A punch press holds its punches by a round shank, 40 mm in diameter and 60 mm long. The rear half of the shank lies in a half bore in the slide. Your part grips it from the front. Use the shank's axis and the slide's lower face as datums.

The slide has a recess for it, open to the front and below: 110 mm wide, 102 mm high with a semicircular top, and 88 mm from the axis to the slide's front. Two M16 studs stand forward in it, 36 mm to each side and 44 mm up, and end 106 mm from the axis.

Above the shank an ejector bar moves up and down from 77 mm; its front face is 10 mm ahead of the axis.

The blow goes into the slide. On the way up the shank is pulled with up to 25 kN, a tenth of the press force. Tools are changed often, by hand, in an oily hall. Quantity: 60 a year.

The grip has to come from friction. At a coefficient of 0.15 on two sides, 25 kN needs 25 / 0.3 = 83 kN of squeeze, or 42 kN from each stud. A deep solid block of C45 spreads that with little bending. It is milled, with the bore made while the block is still whole, and blackened.

The bore's axis lies 0.5 mm behind the joint face, so the groove is only 19.5 mm deep. With a 40 mm shank in place the block stands 0.5 mm off the slide, and the nuts press on the shank and not on the slide.

The outline is 109 x 101.5 mm, which leaves 0.5 mm all round in the recess, and the depth of 88 mm brings its front about level with the slide's. The stud holes are 17.5 mm.

Above the shank the rear face is cut back by 12 mm, 2 mm clear of the ejector bar. A central M16 thread, 23.5 mm long, takes a set screw that bears on the shank as a second hold.

The part in CadQuery (millimetres):

```python
"""Shank clamp."""

import cadquery as cq

SIDES = (-1, 1)
SHANK_D = 40
SHANK_L = 60
CLAMP_X, CLAMP_W, CLAMP_H, CLAMP_STUD_Y, CLAMP_SCREW_Z = -88, 110, 102, 36, 44
CLAMP_NIP = 0.5
CLAMP_RELIEF = 12
SHANK_SCREW_FREE = 45
METRIC = {3: (0.5, 3.4, 5.5, 2, 2.4, (3.2, 7, 0.5)), 4: (0.7, 4.5, 7, 2.8, 3.2, (4.3, 9, 0.8)), 5: (0.8, 5.5, 8, 3.5, 4.7, (5.3, 10, 1)),
          6: (1, 6.6, 10, 4, 5.2, (6.4, 12, 1.6)), 8: (1.25, 9, 13, 5.3, 6.8, (8.4, 16, 1.6)), 10: (1.5, 11, 16, 6.4, 8.4, (10.5, 20, 2)),
          12: (1.75, 13.5, 18, 7.5, 10.8, (13, 24, 2.5)), 16: (2, 17.5, 24, 10, 14.8, (17, 30, 3)), 20: (2.5, 22, 30, 12.5, 18, (21, 37, 3)),
          24: (3, 26, 36, 15, 21.5, (25, 44, 4))}

CLAMP_STUDS = [(s * CLAMP_STUD_Y, CLAMP_SCREW_Z) for s in SIDES]


def arch(w, h):
    return (
        cq.Workplane("YZ")
        .moveTo(-w / 2, 0)
        .lineTo(w / 2, 0)
        .lineTo(w / 2, h - w / 2)
        .threePointArc((0, h), (-w / 2, h - w / 2))
        .close()
    )


CLAMP_SIZE = (CLAMP_W - 1, CLAMP_H - 0.5)

# clears the knockout
relief = (
    cq.Workplane("XY", origin=(-CLAMP_RELIEF, 0, SHANK_L))
    .box(CLAMP_RELIEF, 2 * CLAMP_W, CLAMP_H - SHANK_L, centered=(False, True, False))
)

result = (
    arch(*CLAMP_SIZE)
    .extrude(CLAMP_X)
    .copyWorkplane(cq.Workplane("XY", origin=(CLAMP_NIP, 0, 0)))
    .circle(SHANK_D / 2)
    .cutBlind(SHANK_L)
    .cut(relief)
    .copyWorkplane(cq.Workplane("YZ"))
    .pushPoints(CLAMP_STUDS)
    .hole(METRIC[16][1])
    .copyWorkplane(cq.Workplane("ZY", origin=(CLAMP_X, 0, CLAMP_SCREW_Z)))
    .pushPoints([(0, 0)])
    .cboreHole(16, METRIC[16][1], SHANK_SCREW_FREE)
)
```
